An air-driven jaw of a door gripper slides in this guide over a travel of 300 mm. Distances run from its mouth. The jaw's square slide is carried by a plastic liner at the mouth, 38.4 mm square and 45 mm deep with an 8 mm slit down one side, and by a 38.2 mm shoe on its tail, grooved on that side, which travels between 244 and 569 mm. An M6 screw holds the liner at 25 mm, through a weld nut with an 11.8 mm spigot on the door's side. A lug on the opposite face takes the cylinder's 2 kN at 398 mm. The neighbouring guide's centreline is 45 mm inboard. The jaw loads the guide with up to 200 and 240 N m in its two planes. The annual quantity is 40.

With plastic on both sliding points, the bore needs no machining, only a stock tube with a steady inside. Precision square tube in S355, 45 by 45 by 3 mm, is 39 mm inside: 0.6 mm of play for the liner and 0.8 mm for the shoe.

Such tube has a weld seam inside. I turn the seam to the side where the liner is slit and the shoe is grooved, so it never has to be scraped away.

At 45 mm wide it lies against its neighbour, and the two can be welded together. The length of 600 mm leaves 31 mm beyond the shoe's last position. Even if the tube took the jaw's whole moment, 440 N m over 6,200 mm³ gives about 70 MPa.

The only feature is a 12 mm hole at 25 mm, which locates the weld nut's spigot.

CAD program (build123d, mm):

```python
"""Outer guide."""

from collections import namedtuple
from build123d import *

FRONT = (0, -1, 0)
UP = (Align.CENTER, Align.CENTER, Align.MIN)
Boss = namedtuple("Boss", "d high seat m")  # a weld nut, and the hole that locates it
Tube = namedtuple("Tube", "w h wall r")
GUIDE_TUBE = Tube(45, 45, 3, 5)  # precision tube to EN 10305-5; its seam lies in the middle of the +x wall
OUTER_L = 600
GUIDE_BOSS = Boss(16, 3.6, 12, 6)
LINER_SCREW_AT = 25


def hole(at, along, d, depth):
    with Locations(Plane(at, z_dir=along)):
        Cylinder(d / 2, depth, align=UP, mode=Mode.SUBTRACT)


def tube_section(tube):
    with BuildSketch() as section:
        RectangleRounded(tube.w, tube.h, tube.r)
        RectangleRounded(tube.w - 2 * tube.wall, tube.h - 2 * tube.wall, tube.r - tube.wall, mode=Mode.SUBTRACT)
    return section.sketch


with BuildPart() as guide:
    extrude(tube_section(GUIDE_TUBE), amount=OUTER_L)
    hole((0, GUIDE_TUBE.h / 2, LINER_SCREW_AT), FRONT, GUIDE_BOSS.seat, GUIDE_TUBE.wall)

result = guide.part
```
